On the outside of a spraying drone a small engine control board needs a cover, one an aircraft and 60 a year, that comes off for service without loose screws and keeps spray off. It closes over a base plate of 77.6 x 43.6 mm, whose back is the datum, and must clear parts and leads up to 31 mm high; the base has two sprung catches 8 mm wide on its long edges, 27 mm either side of the middle and on opposite edges, with 0.8 mm barbs 18 to 22 mm up. One short end carries a 20 x 7 mm connector centred at 10 mm height and an M8 stop button at 22 mm, which someone in gloves may hit with 30 N.

Undercuts for the catches and openings in an end wall would need slides in a mould. At 60 a year I print the cover in PA12 and get them for nothing.

It is a box of 82 x 48 x 34 mm with 2 mm walls, so it slips over the base with 0.2 mm a side and leaves 32 mm of height inside. Two pockets, 8.6 mm wide and 0.9 mm deep, take the barbs. They stay blind, with 1.1 mm of wall outside them, so they let no spray in. A 1.4 mm slot in the front face above each catch admits a thin blade that frees it. Those two slots and the joint round the base are not sealed, so the cover sheds spray but does not keep out all mist.

The end wall has a 20.2 x 7.2 mm window and an 8.2 mm hole. A 30 N push on the button moves the wall 0.2 mm until it rests on the base's edge. The tipping moment, about 0.6 N m, pulls on the nearer catch with some 9 N.

The model, in build123d:

```python
"""Box cover."""

from build123d import *

BOX_FROM = -52
BOX_TO = 30
BOX_DEPTH = 34
BOX_H = 48
BOX_WALL = 2
BOX_PLUG_OUT, BOX_BUTTON_OUT = 10, 22
CUT = Mode.SUBTRACT


def block(x, y, z, mode=Mode.ADD, r=0, about=Axis.Z):
    """A box between two values on each axis, with the edges along one axis rounded."""
    solid = Solid.make_box(x[1] - x[0], y[1] - y[0], z[1] - z[0], Plane((x[0], y[0], z[0])))
    add(solid.fillet(r, solid.edges().filter_by(about)) if r else solid, mode=mode)


def rod(start, end, d, mode=Mode.ADD):
    way = Vector(end) - Vector(start)
    add(Solid.make_cylinder(d / 2, way.length, Plane(origin=start, z_dir=way)), mode=mode)


BOX_L = BOX_TO - BOX_FROM
CATCHES = [(-BOX_L / 2 + 14, 1), (BOX_L / 2 - 14, -1)]

with BuildPart() as part:
    block((-BOX_L / 2, BOX_L / 2), (-BOX_H / 2, BOX_H / 2), (0, BOX_DEPTH))
    fillet(part.edges().group_by(Axis.Z)[1] + part.edges().group_by(Axis.Z)[2], 1.5)
    block((BOX_WALL - BOX_L / 2, BOX_L / 2 - BOX_WALL), (BOX_WALL - BOX_H / 2, BOX_H / 2 - BOX_WALL), (0, BOX_DEPTH - BOX_WALL), CUT)
    for x, s in CATCHES:
        block((x - 4.3, x + 4.3), sorted((s * (BOX_H / 2 - 3), s * (BOX_H / 2 - 1.1))), (17.9, 22.3), CUT)
        block((x - 0.7, x + 0.7), sorted((s * (BOX_H / 2 - 12), s * (BOX_H / 2 - BOX_WALL))), (BOX_DEPTH - 3, BOX_DEPTH), CUT)  # a blade frees the catch here
    block((-BOX_L / 2, -BOX_L / 2 + 3), (-10.1, 10.1), (BOX_PLUG_OUT - 3.6, BOX_PLUG_OUT + 3.6), CUT)
    rod((-BOX_L / 2, 0, BOX_BUTTON_OUT), (-BOX_L / 2 + 3, 0, BOX_BUTTON_OUT), 8.2, CUT)

result = part.part
```
